Needed: the airtight box round the dust bag of a cleaning robot, 3,000 a year. A fan behind it draws air out through the bag's paper, at 5 kPa below the room.

Datum: floor under the machine's middle, y rearward, z up, in mm.

- Bag: 4 litres, 152 × 152, from y 14 forward, centred on z 406.6. Air must leave it on all sides.
- Behind: a steel wall at y 30 with a 76 hole on the same centre and M4 threads 41 to each side, above and below.
- Between bag and fan: a foam guard, 99 across and 6 thick. A grille, pushed onto a ring round it, keeps the bag 7 off the foam.
- Below: a deck at z 281.9. A 36 pipe comes up at (0, -75) to z 324, through a grommet for a 42 hole. Round it, a frame for the bag's card collar is glued to the box's floor: 55 wide, 5.6 high, from y -125 to -43.
- Front: a door seals on a plane through (0, -179, 406.6) that leans back 11.5°. Its foam gasket follows 181 × 184 with corners of 65, 9 wide. The door's magnets need steel discs at 103 to each side, 28 up, and in the middle, 106 down. Its keys, 13 wide, enter 103 to each side, 22 down.

The frame's posts leave 246 between them.

The box is a rounded square tub, 169 mm wide at the back, that opens toward the door with 1° of draft. It is moulded in ABS, 2.5 mm thick. Corners of 58 mm leave only narrow flats for the suction to bend, and four screws hold the back wall on the steel, since the suction pulls it forward.

Bare, that joint wouldn't be airtight: a gap of 0.1 mm round the fan's 76 mm opening would leak through 24 mm². So before the box is screwed on, its back gets a 3 mm bead of neutral silicone in a ring 140 mm across, outside the four screws. To take the box off again, the bead must be cut.

Twelve ribs hold the bag off the sides, the corners, the roof and the floor, so most of the paper can pass air. On the floor, the collar's frame alone would let about 5% of the paper lie flat, ahead of it and behind it. So two of the ribs run there, 31 mm to each side of the middle, where they clear the frame by 1.5 mm. They are 210 mm long and the others 170, since the mouth leans and the floor reaches further forward: at 170 they would stop about 50 mm short of the bag's front. Seven 22 mm holes lead to the fan within its 76 mm opening. Their 2,660 mm² is over three times the area of a 32 mm pipe bore, so they hardly throttle. A ring on the back wall holds the foam guard in front of them.

At the mouth, a flange 222 mm wide lies in the door's leaning plane. It carries the gasket and the discs, has slots for the keys, and reaches down to the deck. The inlet's 42 mm hole faces down, so the mould needs one slide.

The model, in build123d:

```python
"""Bag chamber."""

import math
from build123d import *

ADD = Mode.ADD
CUT = Mode.SUBTRACT
UP = (0, 0, 1)
FRONT = (0, -1, 0)
REAR = (0, 1, 0)
BOTH = (1, -1)


def sin(degrees):
    return math.sin(math.radians(degrees))


def cos(degrees):
    return math.cos(math.radians(degrees))


def tan(degrees):
    return math.tan(math.radians(degrees))


def pairs(*points):
    """Each point and its twin across the middle."""
    return [(s * p[0], *p[1:]) for p in points for s in BOTH]


def ring(radius, count, start=0):
    return [(radius * cos(start + 360 * k / count), radius * sin(start + 360 * k / count)) for k in range(count)]


def corners(w, l, x=0, y=0):
    return [(x + i * w / 2, y + j * l / 2) for i in BOTH for j in BOTH]


WALL = 3
THIN = 2.5
DRAFT = 1
ROOT = 0.5
LIGHT = 1.9
CLEAR = {3: 3.4, 4: 4.5, 5: 5.5, 8: 8.5}
SKIRT_ROWS = ((62, 226, -200, 236, 1500, 40, 48), (213, 223.4, -200, 233.4, 1500, 40, 48), (224, 214, -200, 228, 1500, 40, 54), (280, 211, -200, 225, 1500, 40, 60))
DECK_Z = SKIRT_ROWS[-1][0]
DECK_TOP = DECK_Z + LIGHT
BULKHEAD_Y = 30
HOSE_Y = -75
DOOR_Y = -201
DOOR_Z = 411
DOOR_LEAN = 11.5
MOUTH_DEPTH = 22
DOOR_KEYS = pairs((103, -22))
DOOR_KEY_W = 13
AIR_Z = DOOR_Z - MOUTH_DEPTH * sin(DOOR_LEAN)
CHAMBER_W, CHAMBER_R, CHAMBER_SCREWS, INLET_HOLE = 169, 58, corners(82, 82), 42
CHAMBER_FLOOR = AIR_Z - CHAMBER_W / 2 - (BULKHEAD_Y - HOSE_Y) * tan(DRAFT)
RIB_H, RIB_L, RIB_FLANK, RIB_OFFSET = (4.4, 2.7), 170, 20, 22
FLOOR_RIB_X, FLOOR_RIB_L = 31, 210  # clear of the collar's frame
GUARD_FILTER_T = 6
GUARD_RING_R = 49.5
GUARD_ROOT = 0.9


def facing(point, way, across=None):
    return Plane(origin=point, z_dir=way, x_dir=across or ((0, 1, 0) if abs(Vector(way).X) > 0.99 else (1, 0, 0)))


def level(z, x=0, y=0, way=UP):
    return facing((x, y, z), way)


def station(y, x=0, z=0, way=FRONT):
    return facing((x, y, z), way)


def spots(plane, points):
    return [Plane(origin=plane.from_local_coords((u, v, 0)), x_dir=plane.x_dir, z_dir=plane.z_dir) for u, v in points]


def flipped(planes):
    return [Plane(origin=p.origin, x_dir=p.x_dir, z_dir=-p.z_dir) for p in each(planes)]


def each(planes):
    return planes if isinstance(planes, list) else [planes]


DOOR = facing((0, DOOR_Y, DOOR_Z), (0, -cos(DOOR_LEAN), sin(DOOR_LEAN)))
MOUTH = DOOR.offset(-MOUTH_DEPTH)


def air(y, way=REAR):
    """A plane across the axis of chamber, blower and filter."""
    return station(y, 0, AIR_Z, way)


def outline(plane, points):
    """A polygon; a third number rounds its corner."""
    with BuildSketch(plane, mode=Mode.PRIVATE) as sketch:
        turn = sum(a[0] * b[1] - a[1] * b[0] for a, b in zip(points, [*points[1:], points[0]]))
        Polygon(*[p[:2] for p in (points if turn > 0 else points[::-1])], align=None)
        for u, v, radius in (p for p in points if len(p) > 2 and p[2] > 0):
            fillet(sketch.vertices().sort_by_distance((u, v, 0))[0], radius)
    return sketch.sketch


def mirrored(points):
    return [*points, *[(-p[0], *p[1:]) for p in points[::-1]]]


def rounded(plane, w, l, r):
    with BuildSketch(plane, mode=Mode.PRIVATE) as sketch:
        if r <= 0:
            Rectangle(w, l)
        elif 2 * r >= min(w, l) - 1e-6:
            SlotOverall(max(w, l), min(w, l), rotation=90 * (l > w))
        else:
            RectangleRounded(w, l, r)
    return sketch.sketch


def softened(solid, blends):
    """An upright solid with the rims of its foot and its head rounded."""
    for end, radius in zip((0, -1), blends):
        if radius:
            solid = solid.fillet(radius, solid.faces().sort_by(Axis.Z)[end].edges())
    return solid


def feet_on(part, plane):
    """The edges where walls and bosses stand on the part's faces in that plane."""
    floors = [face for face in part.faces().filter_by(plane) if abs(plane.to_local_coords(face.center()).Z) < 0.01]
    walls = [face for face in part.faces() if plane.to_local_coords(face.center()).Z > 0.1]
    rims = {edge for floor in floors for edge in floor.edges()}
    return [edge for wall in walls for edge in wall.edges() if edge in rims]


def pad(planes, w, l, r, h, draft=0, mode=ADD, blends=()):
    """A rounded rectangle raised from each plane; it narrows by the draft, and blends round its foot and its head."""
    less = h * tan(draft)
    foot, head = rounded(Plane.XY, w, l, r), rounded(Plane.XY.offset(h), w - 2 * less, l - 2 * less, r and r - less)
    solid = Solid.make_loft([foot.wire(), head.wire()], True) if draft else Solid.extrude(foot.face(), (0, 0, h))
    add([softened(solid, blends).moved(p.location) for p in each(planes)], mode=mode)


def peg(planes, d, h, draft=0, mode=ADD):
    """A round boss raised from each plane; it narrows by the draft."""
    add([Solid.make_cone(d / 2, d / 2 - h * tan(draft), h, p) if draft else Solid.make_cylinder(d / 2, h, p) for p in each(planes)], mode=mode)


def bore(planes, d, depth, draft=0):
    peg(planes, d, depth, draft, CUT)


def pierce(planes, d, reach=4):
    """A hole through the wall that each plane lies on."""
    bore([p.offset(-reach) for p in each(planes)], d, 2 * reach)


def turned(profile, plane=Plane.XY, mode=ADD):
    """A profile of (radius, height) revolved about the plane's normal."""
    revolve(outline(Plane(origin=plane.origin, x_dir=plane.x_dir, z_dir=-plane.y_dir), profile), Axis(plane.origin, plane.z_dir), mode=mode)


def chamber_form(inset=0):
    with BuildPart(mode=Mode.PRIVATE) as form:
        pad(air(BULKHEAD_Y - inset, FRONT), CHAMBER_W - 2 * inset, CHAMBER_W - 2 * inset, CHAMBER_R - inset, 260, -DRAFT, blends=[(1 + ROOT) * THIN - inset])
    return form.part


def chamber_ribs():
    """Where each rib of the sides, corners and roof starts on the back wall; its x points into the wall that it stands on."""
    flat, r = CHAMBER_W / 2 - CHAMBER_R, CHAMBER_R - THIN
    roots = [(flat + r, k * RIB_OFFSET, 0) for k in BOTH] + [(flat + r * cos(45), k * (flat + r * sin(45)), k * 45) for k in BOTH] + [(RIB_OFFSET, flat + r, 90)]
    return [facing((s * x, BULKHEAD_Y - THIN, AIR_Z + z), FRONT, (s * cos(turn), 0, sin(turn))) for x, z, turn in roots for s in BOTH]


floor, foot = BULKHEAD_Y - THIN, (DECK_TOP - AIR_Z + WALL * sin(DOOR_LEAN)) / cos(DOOR_LEAN)
with BuildPart() as part:
    add(chamber_form())
    split(bisect_by=MOUTH, keep=Keep.BOTTOM)
    rim = mirrored([(40, foot - 0.6), (111, -70, 40), (111, 97.5, 60)])
    extrude(outline(MOUTH, rim), WALL, dir=REAR)
    fillet(feet_on(part, flipped(MOUTH.offset(-WALL * cos(DOOR_LEAN)))[0]), ROOT * THIN)
    add(chamber_form(THIN), mode=CUT)
    pad([facing(key.origin, REAR).offset(-2) for key in spots(MOUTH, DOOR_KEYS)], 4.5, DOOR_KEY_W + 0.5, 1, 8, -3, CUT)
    # Ribs hold the bag off the walls, so that air leaves it all round; the mouth leans, so those on the floor are longer
    floor_ribs = [facing((s * FLOOR_RIB_X, floor, AIR_Z - CHAMBER_W / 2 + THIN), FRONT, (0, 0, -1)) for s in BOTH]
    for length, roots in ((RIB_L, chamber_ribs()), (FLOOR_RIB_L, floor_ribs)):
        crests = [(run, run * tan(DRAFT) - high, high + 1) for run, high in zip((0, length), RIB_H)]
        rib = Solid.make_loft([outline(level(run), [(u, 0.5), (u, -0.5), (u + h, -0.5 - h * tan(RIB_FLANK)), (u + h, 0.5 + h * tan(RIB_FLANK))]).wire() for run, u, h in crests], True)
        add([rib.moved(root.location) for root in roots])
    turned([(GUARD_RING_R, -1), (GUARD_RING_R + 1.8, -1), (GUARD_RING_R + 1.6, GUARD_FILTER_T), (GUARD_RING_R + 0.2, GUARD_FILTER_T)], air(floor, FRONT))
    fillet([edge for edge in feet_on(part, air(floor, FRONT)) if edge.is_closed], GUARD_ROOT)
    pierce(spots(air(BULKHEAD_Y), [(0, 0), *ring(25.5, 6)]), 22)
    pierce(spots(air(BULKHEAD_Y), CHAMBER_SCREWS), CLEAR[4])  # outside them, a ring of silicone 140 across seals the back on the steel
    pierce(level(CHAMBER_FLOOR, 0, HOSE_Y), INLET_HOLE)

result = part.part
```
